In an animatronic jaw, a rocking beam hangs on a sliding yoke. We need the journal between them.

Take the yoke's front face as zero. The yoke is 5 mm thick with a 6.00 mm reamed hole. The beam carries two flanged ball bearings of 6 mm bore; the stack of both with the beam's boss is 13.7 mm long and has to begin 1.4 mm in front of the yoke. An M3 screw runs along the axis from the front into a thread behind the yoke, with an 8 mm washer under its head. It must be tight without squeezing the bearings.

The beam pulls square to the axis with up to 550 N at stall, centred 7 mm in front of the yoke. It rocks to either side. Dry indoor use, and five pieces a year.

If the M3 screw carried the beam alone it would bend, so a sleeve takes the load and the screw only clamps. At the yoke's face the sleeve sees 550 x 7/19.8 mm³ = 195 MPa. I turn it from 42CrMo4 bar that is bought toughened, which needs no hardening afterwards, and oil it against rust.

The rear end is 6.03 mm, a press fit in the yoke, and 4.7 mm long, so it can't stand out behind. An 8 mm collar, 1.4 mm thick, stops it on the yoke and sets where the bearings begin; it can touch only the inner ring of the rear one. The front journal is 5.99 mm, so the bearings slip on. At 13.8 mm it is 0.1 mm longer than their stack, and the washer therefore clamps the steel and not the balls. The bore is 3.2 mm for the screw.

The part in CadQuery (millimetres):

```python
"""Beam sleeve. z runs forward from its rear end, so the yoke's front face is at z = 4.7.

The constants that end in _X are places in the head, counted toward its back.
"""

import cadquery as cq

PLATE, THICK = 3, 5
LEAD_IN = 0.3
BUSH_PRESS = 0.03  # press fit, over the size of the yoke's reamed hole
SLIP = 0.01  # slip fit, off the shaft
PLAY = 0.1  # end play between turned or milled faces
FLOAT = 0.3  # end play where rolled plate is in the stack
BULKHEAD_X = 4.5
GUIDE_H = 6
JOURNAL = 6
CRANK_X = -11.5
BUSH_FLANGE = 0.5
LINK_X = CRANK_X - BUSH_FLANGE - PLATE
BEAM_X = LINK_X - BUSH_FLANGE - THICK
BEARING_FLANGE = 1.1  # of the shielded F686, which is 5 wide
BEAM_L = 11.5
BEAM_STACK = BEAM_L + 2 * BEARING_FLANGE
COLLAR_D = 8
YOKE_X = BULKHEAD_X - GUIDE_H - THICK


def sleeve(steps, bore):
    """A sleeve from its steps (diameter, length), with a lead-in at both ends."""
    part, z = cq.Workplane("XY"), 0
    for d, length in steps:
        part = part.union(cq.Workplane("XY", origin=(0, 0, z)).circle(d / 2).extrude(length))
        z += length
    return part.faces("<Z or >Z").edges().chamfer(LEAD_IN).faces(">Z").workplane().hole(bore)


# Pressed into the yoke up to its collar, it carries both of the beam's bearings, and its screw is free of bending
collar = YOKE_X - (BEAM_X - BEARING_FLANGE + BEAM_STACK)

result = sleeve([(JOURNAL + BUSH_PRESS, THICK - FLOAT), (COLLAR_D, collar), (JOURNAL - SLIP, BEAM_STACK + PLAY)], 3.2)
```
